An air sander's body, heights from the sanding face, x and y from the motor's axis and angles from +x, takes a 52 mm motor cartridge between 45 and 73.1 mm, fed through an O-ring at y = 7, height 55 mm, exhausting from a channel round its -y side at 52 to 66 mm, clocked by a 2 mm pin at 70°, pressed up by an M55 x 1.5 ring with 400 N and by its shaft with 40 N, and a 27 mm bearing boss and shaft end reaching 80.4 mm. A clamp holds it by a 42 mm rubber ring pressing down at 77 mm with 430 N, a half strap of 61.6 mm bore at 68.5 mm, and a 3 mm cross pin at x = -66, height 69.5 mm, across a 12.3 mm wide slot at y = 7. At x = -71, height 52 mm, it takes M18 x 1.5 fittings for 6.2 bar air (y = 7) and exhaust (y = -18); a 12 mm rotary regulator stepped to 10 mm stands at x = -49.5, y = 7, and a shroud snaps on between 18 and 22.5 mm, where its dust tube opens inward from 184 to 222°; 1,000 a year, in oily dust.

The brief joins a precise motor bore, two air passages and several mounts. Injection-moulded PA6-GF30 forms them in one piece, and machining follows only where fits and threads matter.

- The mould leaves 0.35 to 0.6 mm a side on the motor bore, which tapers for draft, and 0.15 to 0.35 mm a side on the regulator bore. Boring then gives the true 52 mm and the stepped 12 and 10 mm.
- The wall is 4 mm round the motor and 2.5 mm behind the M55 thread. The roof that takes the stack's thrust is 3.9 mm thick.
- The head is 64.4 mm across, so it overlaps the strap's bore by 1.4 mm.
- The rear barrels are 23 mm across. At the 18.1 mm seal bore, 6.2 bar gives 0.62 × 9.05 / 2.45 = 2.3 N/mm².
- A tapered groove guides the cartridge's pin up to the roof.
- The shroud snaps over a rib 0.7 mm high.
- Fine ribs cover both sides of the waist.

The model, in CadQuery:

```python
"""Housing."""

import math
import cadquery as cq

STRAP_Z = 68.5
HINGE_X = -66
HINGE_Z = 69.5
CARTRIDGE_D = 52
CYLINDER_Z = 49
ROTOR_H = 20
END_PLAY = 0.04
CYLINDER_H = ROTOR_H + 2 * END_PLAY
GUIDE_ANGLE = 70
GUIDE_GROOVE_R, GUIDE_GROOVE_W, GUIDE_MOUTH_W = 27.2, 2.1, 4
FEED_Z = 55
FEED_D = 5
PLATE_T = 4
ROOF_Z = CYLINDER_Z + CYLINDER_H + PLATE_T
LOCK_THREAD = 55
LOCK_PITCH = 1.5
LOCK_H = 8.7
LOCK_Z = CYLINDER_Z - PLATE_T - LOCK_H
DRAFT, BORE_STOCK = 1, 0.25
WAIST_R, WAIST_Z = 30, 40
HEAD_R, HEAD_RIM_Z, HEAD_TOP_R, HEAD_Z, DOME_R, DOME_Z, DOME_WALL = 32.2, 71, 28, 77, 17, 84, 3
SKIRT_R, SKIRT_Z = 39.8, 22.5
SKIRT_SHOULDER, SKIRT_CONE = ((38.2, 25.3), (35.2, 26.5)), ((34, 26.7), (33.4, 27.6), (32.5, 34))  # radius and height, upward
SKIRT_CROWN, SKIRT_STEP = ((32.1, 35.7), (31.2, 37)), ((30.6, 37.1), (30.6, 37.4), (31, 37.6), (30.9, 38.3), (30.5, 39.7))  # a groove, and a band under the ribs
SKIRT_INSIDE = ((28.2, 36), (29.3, 33.5), (30.3, 25.5), (31.5, 23.8), (34.8, 22))
SPIGOT_R, SPIGOT_Z, SNAP_R, SNAP_H = 37.5, 18, 38.2, 2
RIB_ANGLES, RIB_HEIGHTS, RIB_H, RIB_FOOT, RIB_CREST = (40, 60, 80, 100, 120), (44, 54, 64), 0.5, 1.8, 0.4
RIB_BORDER, SEAM_W, SEAM_H = 1.6, 0.5, 0.15  # the first rib is so much wider; the seam runs down the front
ARM_Z, ARM_END_X, BARREL_R, EXHAUST_Y = 52, -71, 11.5, -18
INLET_Y = 7
SCOOP_ANGLE, SCOOP_R, SCOOP_BLEND = 236, 12, 3
PORT_THREAD = 18
PORT_TAP_DEEP = 10.5
PORT_DRILL_D = 16.5
PORT_DEEP = 13.5
PORT_CORE_D, PORT_SEAL_D, PORT_SEAL_L, THROAT_D = 16, 18.1, 2.3, 8
FLUE_X, FLUE_Y, FLUE_Z = -40, -19.5, 46.5  # the exhaust passage passes behind the finger scoop
REGULATOR_X, REGULATOR_D, REGULATOR_BOSS_R, REGULATOR_Z, REGULATOR_BOSS_H = -49.5, 12, 9, 39, 26
NECK_R, ROOT_X = 4.5, -30.3
REGULATOR_TOP_D, REGULATOR_STEP = 10, 20.5  # the bore is stepped, so the upper O-ring clears the cross holes on its way in
STOP_W, STOP_R, STOP_ARC, STOP_H = 2.2, 7.6, 25, 2  # lug that stops the knob
HINGE_LUG_T, HINGE_LUG_SPAN, HINGE_LUG_R, HINGE_LUG_HOLE = 3, 12, 3.5, 3.2
DUST_MOUTH_ANGLES = (184, 222)


def polar(r, angle):
    return r * math.cos(math.radians(angle)), r * math.sin(math.radians(angle))


def turned(points, angle=360):
    """A round piece, from the (radius, height) corners of its half section."""
    return cq.Workplane("XZ").polyline(points).close().revolve(angle, (0, 0, 0), (0, 1, 0))


def turn_z(piece, angle):
    return piece.rotate((0, 0, 0), (0, 0, 1), angle)


def along_x(x, y, z):
    """A workplane whose normal points to +x."""
    return cq.Workplane("YZ", origin=(x, y, z))


BORE_R = CARTRIDGE_D / 2
THREAD_FROM_Z, THREAD_TO_Z = LOCK_Z + 0.2, CYLINDER_Z - 3.5
LOCK_CORE_R, BORE_LEAD = LOCK_THREAD / 2 - 0.541 * LOCK_PITCH, 1.5  # a cone leads the feed O-ring from the crests into the bore, which centres both end plates
MOULDED_BORE_R = BORE_R - BORE_STOCK
MOTOR_BORE = [(LOCK_THREAD / 2 + 1, THREAD_FROM_Z - 1), (LOCK_THREAD / 2, THREAD_FROM_Z), (LOCK_THREAD / 2, THREAD_TO_Z), (LOCK_CORE_R, THREAD_TO_Z),
              (BORE_R, THREAD_TO_Z + BORE_LEAD), (BORE_R, ROOF_Z)]
STOP_ANGLES = (270 - STOP_ARC / 2, 270 + STOP_ARC / 2)
REGULATOR_BORE = [(REGULATOR_D / 2, 0), (REGULATOR_D / 2, REGULATOR_STEP), (REGULATOR_TOP_D / 2, REGULATOR_STEP), (REGULATOR_TOP_D / 2, REGULATOR_BOSS_H)]
REGULATOR_CORE = [(REGULATOR_D / 2 + 0.4, 0), (REGULATOR_D / 2 - BORE_STOCK + 0.1, 1), (REGULATOR_D / 2 - BORE_STOCK - 0.1, REGULATOR_STEP),
                  (REGULATOR_TOP_D / 2 - BORE_STOCK + 0.1, REGULATOR_STEP + 1.5), (REGULATOR_TOP_D / 2 - BORE_STOCK, REGULATOR_BOSS_H)]  # both lead-ins are moulded


def regulator_room(profile):
    return turned([(0, 0), *profile, (0, REGULATOR_BOSS_H)]).translate((REGULATOR_X, INLET_Y, REGULATOR_Z))


def housing_wall():
    """The motor housing as moulded: skirt, waist, head and bearing dome."""
    return (
        cq.Workplane("XZ")
        .polyline([(SPIGOT_R - 2.5, SPIGOT_Z), (SPIGOT_R, SPIGOT_Z), (SNAP_R, SPIGOT_Z + 1), (SNAP_R, SPIGOT_Z + SNAP_H), (SPIGOT_R, SPIGOT_Z + SNAP_H), (SPIGOT_R, SKIRT_Z), (SKIRT_R, SKIRT_Z)])
        .threePointArc(*SKIRT_SHOULDER)
        .polyline(SKIRT_CONE, includeCurrent=True)
        .threePointArc(*SKIRT_CROWN)
        .polyline([*SKIRT_STEP, (WAIST_R, WAIST_Z), (WAIST_R, STRAP_Z), (HEAD_R, STRAP_Z), (HEAD_R, HEAD_RIM_Z), (HEAD_TOP_R, HEAD_Z),
                   (DOME_R, HEAD_Z), (DOME_R - 0.3, DOME_Z - 2), (DOME_R - 2.3, DOME_Z), (0, DOME_Z), (0, DOME_Z - DOME_WALL),
                   (DOME_R - DOME_WALL - 0.2, DOME_Z - DOME_WALL), (DOME_R - DOME_WALL, ROOF_Z - BORE_STOCK), (MOULDED_BORE_R - 0.35, ROOF_Z - BORE_STOCK),
                   (MOULDED_BORE_R, THREAD_FROM_Z), *SKIRT_INSIDE], includeCurrent=True)
        .close()
        .revolve(360, (0, 0, 0), (0, 1, 0))
    )


def housing_ribs():
    """The grid on both sides of the waist, and the seam between them."""
    rib = [(WAIST_R - 0.3, -RIB_FOOT / 2 - 0.4), (WAIST_R + RIB_H, -RIB_CREST / 2), (WAIST_R + RIB_H, RIB_CREST / 2), (WAIST_R - 0.3, RIB_FOOT / 2 + 0.4)]
    first_rib = [(r, along - RIB_BORDER) for r, along in rib[:2]] + rib[2:]

    def upright(points):
        return cq.Workplane("XY", origin=(0, 0, WAIST_Z - 1)).polyline(points).close().extrude(STRAP_Z - WAIST_Z + 2)

    grid = turn_z(upright(first_rib), RIB_ANGLES[0])
    for angle in RIB_ANGLES[1:]:
        grid = grid.union(turn_z(upright(rib), angle))
    for z in RIB_HEIGHTS:
        hoop = turned([(r - 0.1, z + along) for r, along in rib], RIB_ANGLES[-1] - RIB_ANGLES[0])
        grid = grid.union(turn_z(hoop, RIB_ANGLES[0]))
    grid = grid.mirror("XZ", union=True)
    return grid.union(upright([(WAIST_R - SEAM_H, -SEAM_W), (WAIST_R + SEAM_H, 0), (WAIST_R - SEAM_H, SEAM_W)]))


def housing_arm():
    """Exhaust and inlet barrels, regulator boss and hinge lugs, solid."""
    scoop = cq.Workplane("XY", origin=(*polar(WAIST_R + SCOOP_R - 0.3, SCOOP_ANGLE), ARM_Z)).cylinder(3 * BARREL_R, SCOOP_R)  # finger scoop
    arm = (
        along_x(ARM_END_X, EXHAUST_Y, ARM_Z)
        .circle(BARREL_R)
        .extrude(-ARM_END_X - WAIST_R / 2)
        .cut(scoop)
        .edges("%BSPLINE")
        .fillet(SCOOP_BLEND)
    )
    root = [  # root, between the exhaust barrel and the waist
        cq.Workplane("XZ", origin=(ROOT_X + back + WAIST_R / 4, y, ARM_Z)).rect(WAIST_R / 2, 2 * (BARREL_R + swell)).val()
        for y, back, swell in ((EXHAUST_Y, 0, 0.02), (0, 0.2, 0.2), (INLET_Y, 0.28, 0.1))
    ]
    arm = arm.union(cq.Workplane(obj=cq.Solid.makeLoft(root, True)))
    arm = arm.union(along_x(ARM_END_X, INLET_Y, ARM_Z).circle(BARREL_R).extrude(PORT_DEEP + 1))
    cone = cq.Solid.makeCone(BARREL_R, REGULATOR_BOSS_R - 2, 5, cq.Vector(ARM_END_X + PORT_DEEP + 1, INLET_Y, ARM_Z), cq.Vector(1, 0, 0))
    arm = arm.union(cq.Workplane(obj=cone))
    neck_l = -REGULATOR_X - WAIST_R / 2
    neck = (  # neck round the feed, tied to the exhaust barrel
        along_x(REGULATOR_X, INLET_Y, FEED_Z)
        .circle(NECK_R - 0.02)
        .extrude(neck_l)
        .union(
            along_x(REGULATOR_X, 0, FEED_Z)
            .polyline([(EXHAUST_Y, -NECK_R - 0.4), (INLET_Y, -NECK_R), (INLET_Y, -0.2), (EXHAUST_Y, -0.2)])
            .close()
            .extrude(neck_l)
        )
    )
    boss = cq.Workplane("XY", origin=(REGULATOR_X, INLET_Y, ARM_Z)).circle(REGULATOR_BOSS_R).extrude(REGULATOR_BOSS_H / 2, both=True, taper=DRAFT)
    stop = arc_slot(cq.Workplane("XY", origin=(REGULATOR_X, INLET_Y, REGULATOR_Z)), STOP_R, STOP_ANGLES, STOP_W).extrude(STOP_H, both=True)
    arm = arm.union(neck).union(boss).union(stop)
    for side in (-1, 1):
        lug = (
            cq.Workplane("XY", origin=(HINGE_X, INLET_Y + side * (HINGE_LUG_SPAN - HINGE_LUG_T) / 2, ARM_Z + BARREL_R - 2.5))
            .rect(2 * HINGE_LUG_R, HINGE_LUG_T)
            .extrude(HINGE_Z + HINGE_LUG_R - ARM_Z - BARREL_R + 2.5, taper=DRAFT / 2)
        )
        arm = arm.union(lug)
    arm = arm.edges(">Z and |Y").chamfer(1.5)
    return arm.cut(cq.Workplane("XY", origin=(0, 0, WAIST_Z - 5)).circle(WAIST_R - 1.5).extrude(STRAP_Z - WAIST_Z + 5))


def housing_airways():
    """What the rear cores leave: exhaust passage, inlet bore, throat and feed."""
    airways = along_x(ARM_END_X, EXHAUST_Y, ARM_Z).circle(PORT_CORE_D / 2).extrude(-ARM_END_X - WAIST_R / 2, taper=DRAFT / 2)
    airways = airways.cut(
        cq.Workplane("XY", origin=(0, 0, ARM_Z))
        .polyline([(FLUE_X - 8, EXHAUST_Y - BARREL_R), (0, EXHAUST_Y - BARREL_R), (0, FLUE_Y + 0.4), (FLUE_X + 8, FLUE_Y)])
        .close()
        .extrude(BARREL_R, both=True)
    )
    # it enters the bore above the lock ring
    airways = airways.cut(cq.Workplane("XY", origin=(0, 0, FLUE_Z - BARREL_R)).circle(WAIST_R - 0.5).extrude(BARREL_R))
    for bore, z, length in ((PORT_CORE_D, ARM_Z, PORT_DEEP - BORE_STOCK), (THROAT_D, ARM_Z, REGULATOR_X - ARM_END_X), (FEED_D + 0.5, FEED_Z, -ARM_END_X - WAIST_R * 2 / 3)):
        airways = airways.union(along_x(ARM_END_X, INLET_Y, z).circle(bore / 2).extrude(length, taper=DRAFT / 2))
    return airways


def guide_groove():
    """The guide pin's way up the motor bore; it narrows toward the roof."""
    sections = [
        cq.Workplane("XY", origin=((radius + BORE_R - 1) / 2, 0, z)).rect(radius - BORE_R + 1, width).val()
        for z, radius, width in ((THREAD_FROM_Z - 1, LOCK_THREAD / 2 + 0.1, GUIDE_MOUTH_W), (ROOF_Z - BORE_STOCK, GUIDE_GROOVE_R, GUIDE_GROOVE_W))
    ]
    return turn_z(cq.Workplane(obj=cq.Solid.makeLoft(sections, True)), GUIDE_ANGLE)


def dust_mouth(profile):
    """A cut of this half section, across the tube's mouth."""
    return turn_z(turned(profile, DUST_MOUTH_ANGLES[1] - DUST_MOUTH_ANGLES[0]), DUST_MOUTH_ANGLES[0])


def spigot_notch():
    return dust_mouth([(WAIST_R, SPIGOT_Z), (SNAP_R + 0.3, SPIGOT_Z), (SNAP_R + 0.2, SKIRT_Z), (WAIST_R, SKIRT_Z)])


def housing_moulding():
    flat = (  # a flat on the head, over the arm
        cq.Workplane("XZ")
        .polyline([(0.1 - WAIST_R, STRAP_Z - 1), (0.3 - WAIST_R, HEAD_Z), (-2 * HEAD_R, HEAD_Z), (-2 * HEAD_R, STRAP_Z - 1)])
        .close()
        .extrude(HEAD_R, both=True)
    )
    return (
        housing_wall()
        .cut(flat)
        .union(housing_ribs())
        .union(housing_arm())
        .cut(housing_airways())
        .cut(regulator_room(REGULATOR_CORE))
        .cut(guide_groove())
        .cut(spigot_notch())
    )


def arc_slot(workplane, radius, angles, width):
    start, end = angles
    middle = (start + end) / 2
    inner, outer = radius - width / 2, radius + width / 2
    tip_r, tip_angle = math.hypot(radius, width / 2), math.degrees(math.atan2(width / 2, radius))
    return (
        workplane.moveTo(*polar(inner, start))
        .threePointArc(polar(inner, middle), polar(inner, end))
        .threePointArc(polar(tip_r, end + tip_angle), polar(outer, end))
        .threePointArc(polar(outer, middle), polar(outer, start))
        .threePointArc(polar(tip_r, start - tip_angle), polar(inner, start))
        .close()
    )


housing = (
    housing_moulding()
    .cut(turned([(0, MOTOR_BORE[0][1]), *MOTOR_BORE, (0, ROOF_Z)]))
    .cut(regulator_room(REGULATOR_BORE))
)
arm_end = cq.Workplane("ZY", origin=(ARM_END_X, 0, ARM_Z))
housing = (
    housing.copyWorkplane(arm_end)
    .pushPoints([(0, EXHAUST_Y), (0, INLET_Y)])
    .cboreHole(PORT_DRILL_D, PORT_THREAD, PORT_TAP_DEEP, PORT_DEEP)
)
housing = (
    housing.copyWorkplane(arm_end)
    .pushPoints([(0, INLET_Y)])
    .cskHole(PORT_SEAL_D, PORT_SEAL_D + 0.6, 90, PORT_SEAL_L)
)
housing = housing.cut(cq.Workplane("XZ", origin=(HINGE_X, INLET_Y, HINGE_Z)).circle(HINGE_LUG_HOLE / 2).extrude(HINGE_LUG_SPAN, both=True))

result = housing
```
